The fixed half of a brushless drone motor is built on this part, with heights given from its foot on the arm: it is held from below by four M3 screws on a 19 mm circle that reach 4 mm up, and it carries two bearings of 12 mm outside diameter at 3.4 to 7.4 mm and 9.5 to 13.5 mm. A stator with a 14 mm bore is bonded round it from 6.5 to 13.5 mm, with coils reaching down to 4.7 mm, and three 2 mm leads leave on one side, midway between two screws. A bell 33.4 mm across turns above 5 mm at up to 21,500 rpm; thrust is 24 N, torque 0.30 N m, cooling is by outside air, and 8,000 are needed a year.

Two bearing seats in line with a stator seat call for a turned part. I take aluminium 7075-T6, mill the openings and anodise it.

The central tube is 13.96 mm outside, which leaves 0.04 mm for the stator's adhesive and about 1 mm of wall round the bearings. Between the seats a 10.8 mm bore leaves a shoulder 2.1 mm long. It stops both outer rings and sets their spacing, so its faces are toleranced, and the seats are held to JS6. A 15.4 mm hub stops the stator at 6.5 mm.

The foot is 31 mm across, inside the bell's diameter. It is 4 mm thick where the M3 threads are, which gives eight turns and keeps the screw tips 0.7 mm below the coils. Four legs 5.6 mm wide carry those threads. The gaps between them save weight, and one is open through the rim for the leads. Cooling air enters over the rim, which is 1.5 mm thick and so leaves 3.5 mm below the bell.

The part in build123d (millimetres):

```python
"""Motor base."""

import math
from build123d import *

FOOT_PCD = 19  # four M3 on a 19 mm circle, the standard foot of this size
BASE_D, BASE_RIM_H, BASE_H, BASE_FLAT_D, BASE_HUB_D = 31, 1.5, 4, 25, 15.4
BASE_LEG_W, BASE_VENT_R, BASE_VENT_CORNER = 5.6, (8.4, 13.8), 1.6
BEARING_D = 12
BEARING_W = 4
SHOULDER_D, BASE_MOUTH_D, LOWER_BEARING_Z = 10.8, 12.4, 3.4
STATOR_H = 7
STATOR_BORE = 14
STATOR_Z = 6.5
TUBE_TOP = STATOR_Z + STATOR_H
UPPER_BEARING_Z = TUBE_TOP - BEARING_W
GLUE_GAP = 0.04
BEARING_PRESS = 0.01
LEAD_IN = 0.3
LOW = (Align.CENTER, Align.CENTER, Align.MIN)


def polar(radius, angle):
    return radius * math.cos(math.radians(angle)), radius * math.sin(math.radians(angle))


def rounded(corners):
    """A face through corners (x, y, radius), anticlockwise."""
    with BuildSketch() as sketch:
        Polygon(*[corner[:2] for corner in corners], align=None)
        for x, y, radius in corners:
            if radius:
                fillet(sketch.vertices().sort_by_distance((x, y, 0))[0], radius)
    return sketch.sketch


def section(points):
    """The half section of a round piece: (radius, z) or (radius, z, corner radius)."""
    return Plane.XZ * rounded([(*point, 0)[:3] for point in points])


FOOT_HOLES = [polar(FOOT_PCD / 2, 45 + 90 * k) for k in range(4)]
BASE_OUTSIDE = [(BASE_D / 2, 0), (BASE_D / 2, BASE_RIM_H), (BASE_FLAT_D / 2, BASE_H), (BASE_HUB_D / 2, BASE_H), (BASE_HUB_D / 2, STATOR_Z),
                ((STATOR_BORE - GLUE_GAP) / 2, STATOR_Z), ((STATOR_BORE - GLUE_GAP) / 2, TUBE_TOP - LEAD_IN), ((STATOR_BORE - GLUE_GAP) / 2 - LEAD_IN, TUBE_TOP)]
HOUSING_R = (BEARING_D - BEARING_PRESS) / 2
BASE_UPPER_SEAT = [(HOUSING_R + LEAD_IN, TUBE_TOP), (HOUSING_R, TUBE_TOP - LEAD_IN), (HOUSING_R, UPPER_BEARING_Z), (SHOULDER_D / 2, UPPER_BEARING_Z)]
BASE_LOWER_SEAT = [(SHOULDER_D / 2, LOWER_BEARING_Z + BEARING_W), (HOUSING_R, LOWER_BEARING_Z + BEARING_W), (HOUSING_R, LOWER_BEARING_Z),
                   (BASE_MOUTH_D / 2, LOWER_BEARING_Z - 0.5), (BASE_MOUTH_D / 2, 0)]


def base_vents():
    """Four openings between the legs; the one toward -x is open for the leads"""
    with BuildSketch() as vents:
        Circle(BASE_VENT_R[1])
        with BuildSketch(mode=Mode.ADD):
            Polygon((0, 0), polar(BASE_D, 135), polar(BASE_D, 225), align=None)
            Circle(BASE_D / 2 + 4, mode=Mode.INTERSECT)
        Circle(BASE_VENT_R[0], mode=Mode.SUBTRACT)
        for angle in 45, 135:
            Rectangle(2 * BASE_D, BASE_LEG_W, rotation=angle, mode=Mode.SUBTRACT)
        fillet([v for v in vents.vertices() if abs(v.Y) > 0.1], BASE_VENT_CORNER)
    return vents.sketch


with BuildPart() as base:
    revolve(section(BASE_OUTSIDE + BASE_UPPER_SEAT + BASE_LOWER_SEAT), Axis.Z)
    extrude(base_vents(), BASE_H, dir=(0, 0, 1), mode=Mode.SUBTRACT)
    with Locations(*FOOT_HOLES):
        Cylinder(3 / 2, BASE_H, align=LOW, mode=Mode.SUBTRACT)

result = base.part
```
